One axle joins the last gear of a robot vacuum's drive to its wheel. Positions run from the gearbox end toward the wheel, in mm.
- 0 to 4: bronze bush, bore 5.
- 4.6 to 12.0: plastic gear, bore 6; from 12.0 to 13.2 it has a recess of 7.8 diameter.
- 13.9 to 17.9: bronze bush, bore 6, then a felt ring to 19.4.
- 20.9 to 30.6: plastic wheel hub, bore 5.5, with a closed end.
- Wheel loads at 22.8: 13 N steady, 50 N for a moment, and 13 N sideways at 34.7 radius.
- Torque 0.6 N m between gear and hub, both ways, without play or loose fasteners.
- 81 rpm for 1,000 hours; 200,000 a year.

Both mates are plastic and must not slip or rattle, so the axle gets two straight knurls that press into their bores. The crests stand 0.25 mm over each bore. A collar, 7.6 mm across and 1.2 mm thick, fits the gear's recess and stops it at the right depth. The hub stops on the axle's end.

A collar on a thin shaft is a natural shape for cold heading. C10C steel is headed from wire, the knurls are rolled, and the two journals are ground to 4.95 and 5.95 mm, 0.05 mm under their bushes. Turning from 8 mm bar would waste about half the steel.

The sideways push bends the axle with 13 N x 34.7 mm = 0.45 N m. With the steady load that makes about 29 MPa at the 5.57 mm section beside the hub, far below what this steel bears. So the bores set the diameters, not strength. The ends are chamfered to enter bush and hub.

CAD program (build123d, mm):

```python
"""Axle, along z. Its gearbox end is at z = -1.4 and the wheel's end at -32, so a position in the brief is -1.4 - z."""

import math
from build123d import *

LEAD_IN = 0.3
OUTPUT_LEVELS = (-14.6, -9.6, -6)
AXLE_D, JOURNAL_D, WHEEL_SEAT_D, AXLE_PLAY = 6, 5, 5.5, 0.05
AXLE_TOP, AXLE_END, AXLE_STEP, STEP_ANGLE = -1.4, -32, -21.2, 30
AXLE_KNURL = 0.07  # straight knurls of 0.5 pitch, whose crests stand 0.25 over the bores of gear and hub; drawn at their mean size
COLLAR_D = 7.6
COLLAR_THICK = 1.2
COLLAR_TOP = OUTPUT_LEVELS[0] + COLLAR_THICK


def axle_outline(stock=0):
    """Radii and levels from the gearbox end: journal, the gear's knurl, collar, journal, the wheel's knurl. stock is left on the journals for grinding."""
    upper, lower = ((d - AXLE_PLAY) / 2 + stock for d in (JOURNAL_D, AXLE_D))
    gear, wheel = ((d + AXLE_KNURL) / 2 for d in (AXLE_D, WHEEL_SEAT_D))
    slope, shoulder, back = math.tan(math.radians(STEP_ANGLE)), OUTPUT_LEVELS[2], OUTPUT_LEVELS[0]
    return [
        (0, AXLE_TOP), (upper - LEAD_IN, AXLE_TOP), (upper, AXLE_TOP - LEAD_IN), (upper, shoulder), (gear, shoulder - (gear - upper) / slope),
        (gear, COLLAR_TOP), (COLLAR_D / 2, COLLAR_TOP), (COLLAR_D / 2, back), (lower, back),
        (lower, AXLE_STEP), (wheel, AXLE_STEP - (lower - wheel) / slope), (wheel, AXLE_END + LEAD_IN / slope), (wheel - LEAD_IN, AXLE_END), (0, AXLE_END),
    ]


with BuildPart() as axle:
    with BuildSketch(Plane.XZ):
        Polygon(*axle_outline(), align=None)
    revolve(axis=Axis.Z)

result = axle.part
```
